The part carries a robot's battery and lets it slide out to the left. Take the middle of the battery's underside as the origin, x forward, y left, z up. The battery measures 150 x 300 x 128 mm, weighs 9.6 kg and has square lower edges. Below is a steel stand with a flat top of 134 x 130 mm, to which the part is joined for good. An L-shaped clamp, 140 mm wide, closes each end. The clamps' inner faces lie at y ±150.5, and they reach down to z -24. Each has two M5 screws at z -15: x -60 and -35 on the left, +60 and +35 on the right. Nobody can reach behind them. A tyre outside the left end blocks tools from x -23 forward. Indoor use, 200 a year.

Sliding asks for a floor with no step at its ends, so the ends bend down and only the long sides bend up. That makes a cross-shaped blank of 1.5 mm DC01, laser-cut and bent four times.

The side lips rise 14 mm and stand 154 mm apart inside. That looks loose for a 150 mm battery, but the 1.5 mm bend radius takes up the corner, and the square lower edge has 0.5 mm of play there. The end flanges are 140 mm wide, like the clamps, and drop 24 mm. Their outer faces are 301 mm apart, so both clamps seat flat.

Each flange has two 6.4 mm holes for M5 clinch nuts, since no hand gets behind. The left pair lies behind the tyre's edge, where a driver passes. Zinc plating follows once the tray is spot welded to its stand.

The part in CadQuery (millimetres):

```python
"""Battery tray. Two lips guide the battery; each end is bent down for a clamp."""

import cadquery as cq

SHEET = 1.5
BATTERY = (150, 300, 128)
BATTERY_PLAY = 0.5
HOLD_W = 140
HOLD_DROP = 24
BATTERY_LIP = 14
HOLD_Y, HOLD_SCREWS = BATTERY[1] / 2 + BATTERY_PLAY, [(-60, -15), (-35, -15)]  # x and z on the tray's left end, where a driver passes behind the tyre
CLINCH_D = {3: 4.2, 4: 5.4, 5: 6.4}

lip_x = BATTERY[0] / 2 + BATTERY_PLAY + 2 * SHEET  # outside of the lips

# floor with a lip up each side
inside = (
    cq.Workplane("XY")
    .box(2 * (lip_x - SHEET), 2 * HOLD_Y, BATTERY_LIP, centered=(True, True, False))
    .edges("<Z and |Y")
    .fillet(SHEET)
)
tray = (
    cq.Workplane("XY", origin=(0, 0, -SHEET))
    .box(2 * lip_x, 2 * (HOLD_Y - 5 * SHEET), SHEET + BATTERY_LIP, centered=(True, True, False))
    .edges("<Z and |Y")
    .fillet(2 * SHEET)
    .cut(inside)
)

# strip with both ends bent down
underside = (
    cq.Workplane("XY", origin=(0, 0, -HOLD_DROP))
    .box(2 * HOLD_W, 2 * (HOLD_Y - SHEET), HOLD_DROP - SHEET, centered=(True, True, False))
    .edges(">Z and |X")
    .fillet(SHEET)
)
ends = (
    cq.Workplane("XY", origin=(0, 0, -HOLD_DROP))
    .box(HOLD_W, 2 * HOLD_Y, HOLD_DROP, centered=(True, True, False))
    .edges(">Z and |X")
    .fillet(2 * SHEET)
    .cut(underside)
)
tray = tray.union(ends)

# clinch nut holes, one pair in each end
for side in (1, -1):
    holes = (
        cq.Workplane("XZ")
        .pushPoints([(side * x, z) for x, z in HOLD_SCREWS])
        .circle(CLINCH_D[5] / 2)
        .extrude(-side * BATTERY[1])
    )
    tray = tray.cut(holes)

result = tray
```
